Below the right-hand load lock hangs its elevator, with moving parts, cables and hoses. Please design the cover for its sides and its hub end; a separate front cover closes the operator's side.

Origin: the cassette axis at the lock's underside, x toward the operator, z up. The machinery reaches down to z = -660 and stands there on a foot 464 mm wide and 38 mm high. The front cover's side flanges are 1.52 mm thick with outer faces at y = ±237. They overlap this part and are held by M5 button screws at x = 156: on the +y side at z = -104, -257, -411 and -561, on the -y side at -561. There is no reach for nuts inside. The hub end must follow the slit valve, whose face is 146 mm from the origin and square to a line that runs from there to the hub, 19° off the -x axis toward -y. A bundle of cables and hoses leaves on that line at z = -230 and needs an 80 mm opening. It is fitted from the hub side before docking. Clean room, 12 a year.

One sheet wraps three sides and stays open to the front, so it slides on from the hub side. Three bends of 19°, 90° and 71° bring it parallel to the valve face, 1 mm behind it, and back to the front.

The outer faces lie at y = ±235.5, directly under the front cover's flanges. Inside, 1.2 mm remains on each side of the foot. The sheet runs from z = -12 to -665 and so covers the machinery down to the foot.

With no access for nuts, the five M5 threads are tapped in the sheet itself. That decides the thickness: 2.28 mm gives almost three turns of 0.8 mm pitch, where 1.52 mm would give under two.

The hub end has the 80 mm opening for the bundle. The upper front corners are notched 33 mm deep.

DC01 is cut by laser and bent, with no special tool for 12 a year. The threads are masked for powder coating.

CAD program (build123d, mm):

```python
"""Lock skirt right."""

from itertools import pairwise
from math import acos, cos, radians, sin, tan
from build123d import *

LOCK_ANGLE = 19  # each lock's transfer axis, off the front
SHEET = 1.52
THICK_SHEET = 2.28
STOP_HOLE = 22.3
HUB_LOCK_FACE = 626
VALVE_T = 60
LOCK_REACH = 832
LOCK_HALF = 220
LOCK_SLANT = 204
LOCK_FRONT = 168
COVER_HALF = 237
COVER_SCREW_X = 156
COVER_SCREWS_OUT, COVER_SCREWS_IN = (549, 433, 405, 320, 206, 90, -104, -257, -411, -561), (549, -561)
LOWER_COVER_Z = (-665, -12)
LOCK_LINES_Z = -230
LOCK_STOP_AT = (112, -78)
LOCK_REAR = HUB_LOCK_FACE + VALVE_T - LOCK_REACH
Z = Vector(0, 0, 1)
CUT = Mode.SUBTRACT


def turn(point, angle):
    c, s = cos(radians(angle)), sin(radians(angle))
    return point[0] * c - point[1] * s, point[0] * s + point[1] * c


def rounded(points, r):
    return [(p[0], p[1], r) for p in points]


def handed(points, side):
    """The outline itself (side 1), or its mirror image with the same sense of turning."""
    return [(p[0], side * p[1], *p[2:]) for p in points][::side]


def inset(points, by, closed=True):
    """The polyline that runs parallel on the left."""
    p = [Vector(q[0], q[1]) for q in points]
    lefts = [Z.cross((b - a).normalized()) for a, b in pairwise(p + p[:1] if closed else p)]
    pairs = pairwise(lefts[-1:] + lefts if closed else lefts[:1] + lefts + lefts[-1:])
    return [tuple(q + (a + b) * (by / (1 + a.dot(b))))[:2] for q, (a, b) in zip(p, pairs)]


def bent_path(points, radii, closed=False):
    """Straights and tangent arcs through corner points; a negative radius is a chamfer of that size."""
    corners = []
    for k, (p, r) in enumerate(zip(points, radii)):
        if not r:
            corners.append((p, None, p))
            continue
        a, b = (points[k - 1] - p).normalized(), (points[(k + 1) % len(points)] - p).normalized()
        half = acos(a.dot(b)) / 2
        if r < 0:
            corners += [(q, None, q) for q in (p - a * r, p - b * r)]
        else:
            corners.append((p + a * (r / tan(half)), p + (a + b).normalized() * (r / sin(half) - r), p + b * (r / tan(half))))
    edges = []
    for this, following in pairwise(corners + corners[:1] if closed else corners):
        if this[1] is not None:
            edges.append(Edge.make_three_point_arc(*this))
        if (following[0] - this[2]).length > 1e-6:
            edges.append(Edge.make_line(this[2], following[0]))
    return Wire(edges)


def outline(points):
    """A closed wire through (u, v) or (u, v, corner radius)."""
    return bent_path([Vector(p[0], p[1]) for p in points], [p[2] if len(p) > 2 else 0 for p in points], closed=True)


def across(axis, at, frame):
    plane = {"x": Plane.YZ.offset(at), "y": Plane.XZ.offset(-at), "z": Plane.XY.offset(at)}[axis]
    plane = Plane(frame * plane.location)
    return plane, -plane.z_dir if axis == "y" else plane.z_dir


def prism(points, start, end, axis="z", mode=Mode.ADD, frame=Location()):
    plane, way = across(axis, start, frame)
    with BuildSketch(plane) as sketch:
        add(Face(outline(points)))
    extrude(sketch.sketch, end - start, dir=way, mode=mode)


def block(x0, x1, y0, y1, z0, z1, mode=Mode.ADD, r=0, frame=Location()):
    prism(rounded([(x0, y0), (x1, y0), (x1, y1), (x0, y1)], r), z0, z1, "z", mode, frame)


def rod(d, start, end, at=((0, 0),), axis="z", mode=Mode.ADD, frame=Location()):
    plane, way = across(axis, start, frame)
    with BuildSketch(plane) as sketch:
        with Locations(*at):
            Circle(d / 2)
    extrude(sketch.sketch, end - start, dir=way, mode=mode)


def drill(d, start, end, at=((0, 0),), axis="z", frame=Location()):
    rod(d, start, end, at, axis, CUT, frame)


def folded(points, start, end, axis="z", t=SHEET, frame=Location()):
    """A strip of sheet on the left of a polyline, bent at an inside radius of one thickness."""
    p = [Vector(*q) for q in points]
    left = [(b - a).cross(c - b).Z > 0 for a, b, c in zip(p, p[1:], p[2:])]
    near = [(*q, r) for q, r in zip(points, [0, *(2 * t if k else t for k in left), 0])]
    far = [(*q, r) for q, r in zip(inset(points, t, closed=False), [0, *(t if k else 2 * t for k in left), 0])]
    prism(near + far[::-1], start, end, axis, frame=frame)


def lock_plan(side, grow=0, rear=LOCK_REAR, front=LOCK_FRONT):
    """The chamber's outline from its outer front corner, round the hub's end, to its inner front corner."""
    half, slant, a = LOCK_HALF + grow, LOCK_SLANT + grow, radians(LOCK_ANGLE)
    return handed([(front, half), ((half * cos(a) - slant) / sin(a), half), turn((rear, slant), LOCK_ANGLE),
                   ((rear + half * sin(a)) / cos(a), -half), (front, -half)], side)


def cover_screws(side):
    """(the side that the head looks to, height)"""
    return [(side, z) for z in COVER_SCREWS_OUT] + [(-side, z) for z in COVER_SCREWS_IN]


def lock_lower_cover(side):
    folded(lock_plan(side, COVER_HALF - SHEET - LOCK_HALF, LOCK_REAR + 1, LOCK_FRONT - 3), *LOWER_COVER_Z, t=THICK_SHEET)
    for s, z in cover_screws(side):
        if z < 0:
            drill(5, s * 230, s * 240, [(COVER_SCREW_X, z)], "y")
    block(126, LOCK_FRONT, -240, 240, -45, 0, CUT)
    drill(80, LOCK_REAR - 10, LOCK_REAR + 10, [(0, LOCK_LINES_Z)], "x", Rot(Z=side * LOCK_ANGLE))  # for cables and hoses
    if side < 0:
        drill(STOP_HOLE, -230, -240, [LOCK_STOP_AT], "y")  # for the operator's stop button


with BuildPart() as part:
    lock_lower_cover(1)

result = part.part
```
